Three control modules share one slot of an instrument rack. Design the front plate only; it carries the modules and a sheet-aluminium tray behind. Measure from the plate's centre.

- Rack to EIA-310, three units: 482.6 wide, at most 133.35 high, M5 screws at x ±232.5, y ±28.6.
- Middle module: front 213 × 128.4, M3 screws at x ±99.06, y ±61.2, and at x ±94, y ±29. Its parts behind reach x ±79 and fit a height of 110.
- Two side modules, centred at x ±160: fronts 106.3 × 128.4, M3 screws ±45.7 from their centres, y ±61.2. Bodies 88 × 104 pass through the plate.
- The tray's front edge meets the plate's back, its floor at y -60 to -58 and its sides at x ±213 to 215.
- Partitions in the tray meet the plate's back at x ±110 to 112 and must find it closed there.
- All metal is to be earthed. The tray has a stud for the earth wire. The modules' fronts are painted: the middle one has its own earth wire from the tray, and the side modules are earthed by their mains cords. Total load 7 kg.
- 20 a year.

The plate is mostly openings, so the question is where metal must stay. I cut three windows, all 116 high. The side ones are 90 wide and pass the 88 mm bodies. The middle one is 170 wide, which clears the parts behind and leaves metal for the screws at ±94.

Between the windows stand webs 30 wide, from x = 85 to 115. They close the plate in front of the partitions. Bars about 8 high remain above and below for the rows of M3 threads.

Those threads follow a regular grid of four quarter-width places, 16 in all, with four more beside the middle window. The grid would also take two quarter-width modules in the middle, but only if their bodies end within x = ±85. An 88 mm body would reach 97 and strike the web.

The plate is 5052, 3 thick and 132.55 high, which leaves 0.8 to its neighbours. The tray is welded to its back, which also earths the plate. The beads lie inside the tray, along its sides and on the webs, because a bead under its floor would run into the lower M3 threads. Outline, windows and slots are laser-cut, and the M3 holes are tapped. It stays bare, but the modules' earth must not rest on that: their painted fronts make no sure contact, so the middle module's wire and the side modules' cords have to be there.

The part in CadQuery (millimetres):

```python
"""Heater frame."""

import cadquery as cq


def corners(dx, dy, x=0, y=0):
    return [(x + i * dx, y + j * dy) for i in (-1, 1) for j in (-1, 1)]


def shifted(points, x, y):
    return [(u + x, v + y) for u, v in points]


U, RACK_W, RACK_HOLES, PANEL_T, PANEL_GAP = 44.45, 482.6, 465, 3, 0.8
PANEL_HOLE_Y = 28.575
SUBRACK_WINDOW = (412, 116)
MODULE_W = 106.68
MODULE_SCREW_INSET = 7.62
MODULE_SCREW_Y = 61.2
MODULE_SIDE_SCREWS = corners(94, 29)
MODULE_WINDOW_W = 170
PUMP_WINDOW_W = 90

module_screws = corners(MODULE_W / 2 - MODULE_SCREW_INSET, MODULE_SCREW_Y)
screws = [hole for k in (-1.5, -0.5, 0.5, 1.5) for hole in shifted(module_screws, k * MODULE_W, 0)]

# Rack panel with its slots and the modules' screw holes
panel = (
    cq.Workplane("XY")
    .rect(RACK_W, 3 * U - PANEL_GAP)
    .extrude(PANEL_T)
    .edges("|Z")
    .fillet(1)
    .faces(">Z")
    .workplane(origin=(0, 0, 0))
    .pushPoints(corners(RACK_HOLES / 2, PANEL_HOLE_Y))
    .slot2D(9, 6)
    .cutThruAll()
    .faces(">Z")
    .workplane(origin=(0, 0, 0))
    .pushPoints(screws + MODULE_SIDE_SCREWS)
    .hole(3)
)

# Windows: their middles and widths
for x, w in [(-1.5 * MODULE_W, PUMP_WINDOW_W), (0, MODULE_WINDOW_W), (1.5 * MODULE_W, PUMP_WINDOW_W)]:
    window = (
        cq.Workplane("XY")
        .center(x, 0)
        .rect(w, SUBRACK_WINDOW[1])
        .extrude(PANEL_T)
        .edges("|Z")
        .fillet(2)
    )
    panel = panel.cut(window)

result = panel
```
